A seam sensor of 260 g rides beside a robot's welding torch and needs a holder that can come off and go back to the same place. It fits on an insulating cap: a seat of 49.9 mm diameter and 24 mm length, starting at a shoulder, which is height zero. At 180° and height 12 the seat has a hole, 6 mm wide and 3 deep, for locating. The sensor stands in front on two posts, 12 mm thick and 26 long, at (-8, 35) and (16, 32) mm from the axis, with 0° along x. Its M5 threads are 12 mm deep, and M5 x 60 screws come from behind. The sensor's cable arrives at 135°, parallel to the axis and 49 mm from it, and must be held by a clip 10 mm wide, whose M4 screw stands beside the cable at 147°. The robot moves briskly all day. 800 a year.

The holder has to grip a round seat and return to one angle, so it is a plain ring, turned from 6061-T6. Its 50 mm bore slides over the seat, and its 24 mm height uses the seat's full length. With the 26 mm posts this leaves 10 mm of each M5 x 60 screw in the sensor.

The outside is 88 mm. The post screws lie about 36 mm from the axis, so their 5.5 mm holes keep 5 mm of metal outside and 8 mm inside.

An M6 set screw at 180° enters the locating hole and fixes angle and height. One screw alone would let the ring rock with the sensor's jerks, so a second presses on the seat at 80°, between the posts. The 19 mm wall gives both a long thread.

At 147° a flat, 1.5 mm deep, gives the cable clip a level seat. Its M4 hole is 10 mm deep, at height 7.

The part in FreeCAD (millimetres):

```python
"""Sensor collar."""

import math

import FreeCAD as App
import Part
from FreeCAD import Vector

PITCH = {4: 0.7}
CLEAR = {5: 5.5}

CAP_NECK = 50
COLLAR_D = 88
COLLAR_H = 24
SENSOR_HOLES = [(-8, 35), (16, 32)]

ORIGIN = Vector(0, 0, 0)
X = Vector(1, 0, 0)
Z = Vector(0, 0, 1)


def revolved(points, base, axis):
    """Revolves a closed outline in the XZ plane about an axis."""
    outline = Part.makePolygon([Vector(x, 0, z) for x, z in [*points, points[0]]])
    return Part.Face(outline).revolve(base, axis, 360)


COLLAR_PROFILE = [(CAP_NECK / 2, 0), (COLLAR_D / 2 - 1, 0), (COLLAR_D / 2, 1), (COLLAR_D / 2, COLLAR_H - 1), (COLLAR_D / 2 - 1, COLLAR_H), (CAP_NECK / 2, COLLAR_H)]
COLLAR_CLIP, COLLAR_CLIP_FACE, COLLAR_CLIP_TURN = (0, 7), COLLAR_D / 2 - 1.5, 147
COLLAR_LOCK_TURN = 80  # a second set screw, between the sensor's posts

# The ring's seam lies where the clip seat is milled away
collar = revolved(COLLAR_PROFILE, ORIGIN, Z).rotated(ORIGIN, Z, COLLAR_CLIP_TURN)

# Sensor screws
for x, y in SENSOR_HOLES:
    collar = collar.cut(Part.makeCylinder(CLEAR[5] / 2, COLLAR_H + 2, Vector(x, y, -1)))

# M6 set screws, through the wall into the bore
set_screw = Part.makeCylinder(6 / 2, 21 + 1, Vector(COLLAR_D / 2 - 21, 0, COLLAR_H / 2), X)
for angle in (180, COLLAR_LOCK_TURN):
    collar = collar.cut(set_screw.rotated(ORIGIN, Z, angle))

# Clip seat, milled across the full height
clip_seat = Part.makeBox(5, 32, COLLAR_H + 16, Vector(COLLAR_CLIP_FACE, -16, -8))
collar = collar.cut(clip_seat.rotated(ORIGIN, Z, COLLAR_CLIP_TURN))

# Clip screw, M4 tapped 10 deep, with its pilot drilled three pitches deeper
clip_z = COLLAR_CLIP[1]
pilot_d = round(4 - PITCH[4] + 0.01, 1)
thread_end = COLLAR_CLIP_FACE - 10
pilot_end = thread_end - 3 * PITCH[4]
clip_screw = revolved(
    [
        (COLLAR_CLIP_FACE, clip_z),
        (COLLAR_CLIP_FACE, clip_z + 4 / 2),
        (thread_end, clip_z + 4 / 2),
        (thread_end, clip_z + pilot_d / 2),
        (pilot_end, clip_z + pilot_d / 2),
        (pilot_end - pilot_d / 2 * math.tan(math.radians(20)), clip_z),
    ],
    Vector(0, 0, clip_z),
    X,
)
collar = collar.cut(clip_screw.rotated(ORIGIN, Z, COLLAR_CLIP_TURN))

result = collar
Part.show(result)
```
